This plate closes the underside of a quadcopter's centre, where four arms on the diagonals, each 6 mm thick and 21 mm wide at the root, are clamped by M3 screws from above at 42 mm from the centre (6.2 mm to the clockwise side of the arm's line, seen from above) and at 73 mm (6.2 mm to both sides), while each rotor lifts with 9 N at 210 mm. A 2 mm upright stands on every diagonal from 48 to 65 mm out, with a 1.7 mm high notch for the plate whose root is centred at 53.5 mm, and a plug holder hangs from two small screws at x = ±12, y = 37 mm. A fan's air and the battery leads pass through the middle, no spanner reaches the underside once the aircraft is built, and five are needed a year for dry indoor use.

The 1.7 mm notches call for 1.5 mm sheet, and phenolic laminate is light and routs cleanly, with no tooling for five plates. An 84 mm square carries 22 mm wide tongues along the diagonals to 80 mm, which back the arms' full width and leave 7 mm beyond the outer screws' centres.

Taken between the two screw rows, 9 N of lift puts about 9 × 137 / 31 = 40 N on the inner row and 49 N on the outer. Since no spanner gets underneath, the twelve arm holes are 4.2 mm, for M3 nuts pressed in from below.

Each tongue is slotted 2.2 mm wide for its upright, with a round root and a flared mouth so that the two slide together easily. A 62 mm opening passes air and leads and still leaves about 9 mm of sheet inside the inner nuts. Of the eight 2.7 mm holes, two take the plug holder.

The part in OpenSCAD (millimetres):

```openscad
// Lower plate.

$fn = 96;

M25_CLEAR = 2.7;
BROACH_HOLE = 4.2;
FLARE = 0.8;
ARM_SCREWS = [[42, -6.2], [73, 6.2], [73, -6.2]];
PLATE_T = 1.5;
UPRIGHT_T = 2;
KEY_PLAY = 0.2;
KEY_R = 53.5;  // where the plate's slot meets an upright's notch
DECK_HALF = 42;
CENTRE_TIP = 80;
CENTRE_TIP_HALF = 11;
CENTRE_OPENING_D = 62;  // for the fan's air and the pack's leads
POST_R = 36;
BRACKET_X = 12;  // the plug holder hangs from the pair at +y
BRACKET_Y = 37;
CORNER_R = 3;

// A slot along x with a round root and a flared mouth.
module fork(root, mouth, width) {
    hull()
        for (x = [root, mouth])
            translate([x, 0]) circle(d = width);
    translate([mouth, 0]) circle(r = width / 2 + FLARE, $fn = 4);
}

// A square with a fork on each diagonal, which an upright slides into.
module deck_outline(tip, half) {
    difference() {
        // round the outer corners, then the inner ones
        offset(r = CORNER_R) offset(delta = -CORNER_R)
            offset(r = -CORNER_R) offset(delta = CORNER_R)
                union() {
                    square(2 * DECK_HALF, center = true);
                    for (a = [45, 135])
                        rotate(a) square([2 * tip, 2 * half], center = true);
                }
        for (a = [45 : 90 : 315])
            rotate(a) fork(KEY_R, tip, UPRIGHT_T + KEY_PLAY);
    }
}

// A pattern shared with the aircraft's other plates.
module deck_holes() {
    for (a = [0 : 90 : 270])
        rotate(a) translate([POST_R, 0]) circle(d = M25_CLEAR);
    for (x = [-BRACKET_X, BRACKET_X], y = [-BRACKET_Y, BRACKET_Y])
        translate([x, y]) circle(d = M25_CLEAR);
}

screw_hole = BROACH_HOLE;

linear_extrude(PLATE_T)
    difference() {
        deck_outline(CENTRE_TIP, CENTRE_TIP_HALF);
        deck_holes();
        circle(d = CENTRE_OPENING_D, $fn = 240);
        for (a = [45 : 90 : 315], p = ARM_SCREWS)
            rotate(a) translate(p) circle(d = screw_hole);
    }
```
